- Brings all cables and the air into a robot's base, and closes the opening there.
- Datum: the centre of the opening, seen from outside. It is 280 x 126 mm, in a flat pad with 330 x 170 mm free.
- Two size 16B sockets: cutout 36 x 82, flange 44 x 114, M4 screws on 32 x 103 mm.
- A tool socket and an air inlet: 20 mm barrels with 25 mm hexagons.
- A circuit board, 130 x 70 mm, is drawn out through the plate on a cover of 146 x 95 mm with M4 screws on 100 x 84.
- Inside, a shelf holds the cable bundles. Its two M6 screws sit 31 mm below the centre, 6 mm right and 52 mm left.
- An earth screw must be reachable from inside.
- Dusty air; 200 plates a year.

Fitting everything within 280 x 126 mm comes first. The tall sockets stand side by side on the right, 45 and 100 mm from the centre, which leaves 11 mm between their flanges. The board's window, 134 x 74 mm, takes the upper left, and the two round fittings go under it.

The blank is 320 x 166 mm, so it overlaps the opening by 20 mm all round for a gasket and six M6 screws. It is cut from 6 mm S235 with all its openings in one go, then drilled and tapped.

Six millimetres gives M4 one and a half diameters of thread, and M6 one. The tall sockets, cover, shelf and earth screw therefore need no loose nuts. Zinc plating keeps the steel from rusting, and conducts at the earth screw where paint would not.

CAD program (build123d, mm):

```python
"""Connector plate."""

import math
from collections import namedtuple
from build123d import *

STOCK = 4
LEAD_IN = 0.8
PITCH = {3: 0.5, 4: 0.7, 5: 0.8, 6: 1, 8: 1.25, 10: 1.5, 12: 1.75, 14: 1.5, 16: 2, 18: 1, 20: 2.5, 24: 3, 35: 1.5, 45: 1.5, 65: 2}
CLEARANCE = {3: 3.4, 4: 4.5, 5: 5.5, 6: 6.6, 8: 9, 10: 11, 12: 13.5, 16: 17.5, 20: 24}
DRILL_POINT = 140
PANEL = (320, 166)
Hub = namedtuple("Hub", "x y r")  # an outline runs round this centre; a plain (x, y, r) is a rounded corner
Seat = namedtuple("Seat", "on d depth cored at over fit", defaults=(0, 0, ((0, 0),), STOCK + 1, False))  # a round face or bore
Flat = namedtuple("Flat", "on x0 y0 x1 y1 over", defaults=(STOCK + 1,))  # a pad milled level
Holes = namedtuple("Holes", "on at d depth kind point countersink", defaults=("drill", DRILL_POINT, 0))  # drill, tap or ream
Ring = namedtuple("Ring", "on inner outer depth at over fit", defaults=(((0, 0),), 1, False))  # a groove in a face, or the room round a spigot


def grid(width, height, about=(0, 0)):
    return sorted({(about[0] + sx * width / 2, about[1] + sy * height / 2) for sx in (-1, 1) for sy in (-1, 1)})


def up(z, at=(0, 0)):
    """A face that looks along +Z."""
    return Plane((*at, z), (1, 0, 0), (0, 0, 1))


def down(z, at=(0, 0)):
    """A face that looks along -Z; its own y runs against the piece's."""
    return Plane((*at, z), (1, 0, 0), (0, 0, -1))


def outline(nodes, inset=0.0):
    """A face bounded by tangent lines and arcs, anticlockwise through hubs and rounded corners."""

    def normals(circles):
        pairs = zip(circles, circles[1:] + circles[:1])
        return [math.atan2(b[1] - a[1], b[0] - a[0]) - math.acos((a[2] - b[2]) / math.dist(a[:2], b[:2])) for a, b in pairs]

    def spot(circle, angle):
        return Vector(circle[0] + circle[2] * math.cos(angle), circle[1] + circle[2] * math.sin(angle))

    ways = normals([n if isinstance(n, Hub) else (*n[:2], 0) for n in nodes])
    arcs = []
    for node, before, after in zip(nodes, ways[-1:] + ways, ways):
        x, y, r = node
        turn = (after - before) % math.tau
        if not isinstance(node, Hub):
            if turn > math.pi:
                turn, r = turn - math.tau, -r
            x, y, _ = spot((x, y, -r / math.cos(turn / 2)), before + turn / 2)
        arcs.append([spot((x, y, r - inset), before + turn * k / 2) for k in range(3)])
    edges = []
    for arc, following in zip(arcs, arcs[1:] + arcs[:1]):
        if arc[0] != arc[2]:
            edges.append(Edge.make_three_point_arc(*arc))
        edges.append(Edge.make_line(arc[2], following[0]))
    return Face(Wire(edges))


def turned(profile, on=Plane.XY):
    """A solid of revolution about the plane's normal, from (radius, height) or (radius, height, corner radius)."""
    with BuildPart() as body:
        revolve(on.location * (Plane.XZ * outline([(*p, 0)[:3] for p in profile])), Axis(on.origin, on.z_dir))
    return body.part


def drilled_depth(holes):
    """How deep the drill's full diameter goes."""
    return holes.depth + (2 * PITCH[holes.d] if holes.kind == "tap" else 0)


def drill_size(holes):
    return {"drill": holes.d, "ream": holes.d - 0.3, "tap": round(holes.d - PITCH.get(holes.d, 0) + 0.01, 1)}[holes.kind]


def cutter(cut):
    """What one machined feature takes away, about its own origin."""
    if isinstance(cut, Flat):
        return Solid.make_box(cut.x1 - cut.x0, cut.y1 - cut.y0, cut.over, Plane((cut.x0, cut.y0, 0)))
    if isinstance(cut, Ring):
        r = cut.inner / 2
        tip = [(r - LEAD_IN, cut.over), (r - LEAD_IN, 0), (r, -LEAD_IN)] if cut.fit else [(r, cut.over)]
        return turned([(r, -cut.depth), (cut.outer / 2, -cut.depth), (cut.outer / 2, cut.over), *tip])
    r = cut.d / 2
    if isinstance(cut, Seat):
        mouth = [(r, -LEAD_IN), (r + LEAD_IN, 0), (r + LEAD_IN, cut.over)] if cut.fit else [(r, cut.over)]
        return turned([(0, -cut.depth), (r, -cut.depth), *mouth, (0, cut.over)])
    core, end = drill_size(cut) / 2, drilled_depth(cut)
    step = {"drill": [], "ream": [(r, -end)], "tap": [(core, -cut.depth), (r, -cut.depth)]}[cut.kind]
    mouth = [(r, r - cut.countersink / 2), (cut.countersink / 2 + 0.5, 0.5)] if cut.countersink else [(r, 0.5)]
    return turned([(0, -end - core / math.tan(math.radians(cut.point / 2))), (core, -end), *step, *mouth, (0, 0.5)])


def places(cut):
    return [cut.on.location * Pos(*p) for p in getattr(cut, "at", [(0, 0)])]


def machine(cuts):
    """Takes a table of seats, flats, rings and holes off the part being built."""
    for stage in range(3):  # faces, then fits, then holes
        chosen = [cut for cut in cuts.values() if stage == (2 if isinstance(cut, Holes) else getattr(cut, "fit", 0))]
        if chosen:
            add([tool.moved(place) for cut in chosen for tool in [cutter(cut)] for place in places(cut)], mode=Mode.SUBTRACT)


PANEL_SCREWS = grid(PANEL[0] - 20, PANEL[1] - 20) + grid(0, PANEL[1] - 20)
PANEL_SHEET = 6
SOCKET_CUTOUT, SOCKET_SCREWS = (36, 82), (32, 103)  # size 16B
POWER_SOCKET, SIGNAL_SOCKET, TOOL_SOCKET, AIR_INLET, EARTH_AT = (100, 0), (45, 0), (-85, -42), (-122, -42), (130, 10)
BOARD = (130, 70, 1.6)
BOARD_AT = (-58, 20)
BOARD_COVER_SCREWS = (100, 84)
SHELF_DOWN = 60
SHELF_SCREWS = [(-6, 29), (52, 29)]
PANEL_CUTS = {
    "socket screws": Holes(up(PANEL_SHEET), grid(*SOCKET_SCREWS, POWER_SOCKET) + grid(*SOCKET_SCREWS, SIGNAL_SOCKET), 4, PANEL_SHEET + 2, "tap"),
    "earth screw": Holes(up(PANEL_SHEET), [EARTH_AT], 6, PANEL_SHEET + 2, "tap"),
    "cover screws": Holes(up(PANEL_SHEET), grid(*BOARD_COVER_SCREWS, BOARD_AT), 4, PANEL_SHEET + 2, "tap"),
    "shelf screws": Holes(down(0), [(-y, SHELF_DOWN - z) for y, z in SHELF_SCREWS], 6, PANEL_SHEET + 2, "tap"),
}


def panel_blank():
    with BuildSketch() as blank:
        RectangleRounded(*PANEL, 8)
        with Locations(PANEL_SCREWS):
            Circle(CLEARANCE[6] / 2, mode=Mode.SUBTRACT)
        with Locations(POWER_SOCKET, SIGNAL_SOCKET):
            RectangleRounded(*SOCKET_CUTOUT, 2, mode=Mode.SUBTRACT)
        with Locations(TOOL_SOCKET, AIR_INLET):
            Circle(10.15, mode=Mode.SUBTRACT)
        with Locations(BOARD_AT):
            RectangleRounded(BOARD[0] + 4, BOARD[1] + 4, 3, mode=Mode.SUBTRACT)
    return blank.sketch


with BuildPart() as plate:
    extrude(panel_blank(), PANEL_SHEET)
    machine(PANEL_CUTS)

result = plate.part
```
